- Guides water through an axial pump impeller and up into a duct, about 15 m3/h at 0.13 bar.
- Datum: impeller axis, z = 0 on top of the motor box, x rearward.
- Impeller: 67 mm across, hub 34 mm, z = 31 to 49; its screw ends at z = 54.
- Box: two screw bosses at y = ±47, tops at z = 12, for 3.5 mm screws with 6.6 mm heads. Round the axis stand 30 teeth at 12° pitch, the first on +x, radius 35.5, 4.9 mm wide, 3 mm high.
- Hood above: lower edge at z = 64.8, inner radius 35.5, open to the rear.
- Duct: starts 38.8 mm behind the axis, floor underside at z = 69, 76 mm wide.
- Water comes in from all sides below the impeller. No gap there may pass a 5.6 mm finger.
- Chlorinated water; 40,000 a year.

An axial impeller loses pressure over its blade tips, so the bore follows it closely: about 68.3 mm, or roughly 0.7 mm clear all round. That still passes sand and moulding error. The part is injection moulded in PP, which pool water doesn't attack.

Below the impeller the tube becomes a cage of 30 bars. Its gaps stay under 5.6 mm, yet add up to about 3,300 mm² above the box's teeth, more than the 2,750 mm² round the hub, so the cage doesn't throttle the pump. The bars end between the teeth, which keep their free ends from being pushed apart. Nothing on this part keeps them from being pushed inward, though: about 0.5 N moves a free end the 1.6 mm that takes it out of the teeth, and then a small finger gets in. So the motor box's designer is asked for a ring inside the bars, joined to the teeth, 3 mm high, 2 mm thick and 34.4 mm in outer radius, for the ends to lean on. The bars stand 0.3 mm clear of it. Until the box has that ring, the cage doesn't keep small fingers out.

Nine vanes 7 mm deep cross the outlet and take swirl out of the jet. They also guard the impeller from above when the lid is open, which lifts the duct away. Five vanes would do for the jet, but their gaps of 9.2 mm, and 11 mm at the sides, would pass a small child's finger. The nine are 1.8 mm thick at 7 mm pitch, so their gaps are 5.2 mm at most at the top, and two cross ribs of the same thickness and depth, 11 mm before and behind the axis, tie them together. Without the ribs, about 0.5 N on each of two neighbouring vanes would spread them to 5.6 mm; with them it takes about 8 N. About 2,530 mm² stay open, which costs the pump some 0.005 bar. A flat plate under the hood closes the joint to 0.4 mm, and a lip at its rear meets the duct's floor.

Two hollow legs reach down to the bosses. The screw heads sit at their feet, so the screws stay short.

CAD program (CadQuery, mm):

```python
"""Shroud. x and y run from the impeller's axis, but z from the ground: the top of the motor box, z = 0 in the brief, is at 121 here."""

import cadquery as cq

SIDES = (-1, 1)
DRAFT = 0.6
WALL = 2.4  # shells and covers
SMALL, MEDIUM, LARGE = 2.9, 3.5, 4.2
CLEAR = {SMALL: 3.3, MEDIUM: 3.9, LARGE: 4.6}

DECK_REAR = 100
TRAY_FLOOR = 190
BOX_RIM = 118
BOX_LID = 3
PUMP_X = 63
IMPELLER_FROM = 152
IMPELLER_TO = 170
SHROUD_BORE, SHROUD_TOP, SHROUD_LEG_Y, SHROUD_FOOT = 68, 185.4, 47, 133
CAGE_R, CAGE_PITCH = SHROUD_BORE / 2 + 1.5, 12  # its gaps are under 5.6, the finger of a small child


def level(z):
    """A horizontal workplane at height z, centred on the impeller's axis."""
    return cq.Workplane("XY", origin=(0, 0, z))


under, legs = SHROUD_TOP - WALL, [(0, side * SHROUD_LEG_Y) for side in SIDES]

half = [(-38.5, 24), (-8, 56), (8, 56), (DECK_REAR - PUMP_X + 1.5, 38)]
plate = (
    level(under)
    .polyline(half + [(x, -y) for x, y in reversed(half)])
    .close()
    .extrude(WALL)
    .edges("|Z and <X")
    .fillet(30)
    .edges("|Z and >X")
    .fillet(2)
    .edges("|Z and (>Y or <Y)")
    .fillet(8)
)

ring = level(under).circle((SHROUD_BORE + 5.6) / 2).extrude(IMPELLER_FROM - 6 - under, taper=DRAFT)
bosses = level(under).pushPoints(legs).circle(13.6 / 2).extrude(SHROUD_FOOT - under, taper=DRAFT)
lip = (
    level(SHROUD_TOP)
    .center(DECK_REAR - PUMP_X + 0.45, 0)
    .rect(1.9, 69)
    .extrude(TRAY_FLOOR + 1 - SHROUD_TOP, taper=1)
)

bore = (
    level(IMPELLER_FROM - 6)
    .circle((SHROUD_BORE + 0.6) / 2)
    .extrude(SHROUD_TOP - IMPELLER_FROM + 6, taper=0.55)
)
wells = level(SHROUD_TOP).pushPoints(legs).circle(9.4 / 2).extrude(SHROUD_FOOT + 2.2 - SHROUD_TOP, taper=DRAFT)
screws = level(SHROUD_FOOT).pushPoints(legs).circle(CLEAR[MEDIUM] / 2).extrude(3)

# a cage round the intake
cage = (
    level(IMPELLER_FROM - 5)
    .polarArray(CAGE_R - 0.1, CAGE_PITCH / 2, 360, 360 // CAGE_PITCH)
    .rect(1.9, 2.4)
    .extrude(BOX_RIM + BOX_LID + 0.4 - (IMPELLER_FROM - 5), taper=0.55)
)

# they straighten the jet, and their gaps of 5.2 keep small fingers out
vanes = level(SHROUD_TOP).rarray(1, 7, 1, 9).rect(80, 1.8).extrude(-7, taper=DRAFT)
# these keep the vanes from being spread
ribs = level(SHROUD_TOP).rarray(22, 1, 2, 1).rect(1.8, 80).extrude(-7, taper=DRAFT)
throat = level(SHROUD_TOP).circle((SHROUD_BORE + 2) / 2).extrude(IMPELLER_TO - SHROUD_TOP, taper=DRAFT)
grille = vanes.union(ribs).intersect(throat)

result = (
    plate.union(ring)
    .union(bosses)
    .union(lip)
    .cut(bore)
    .cut(wells)
    .cut(screws)
    .union(cage)
    .union(grille)
)
```
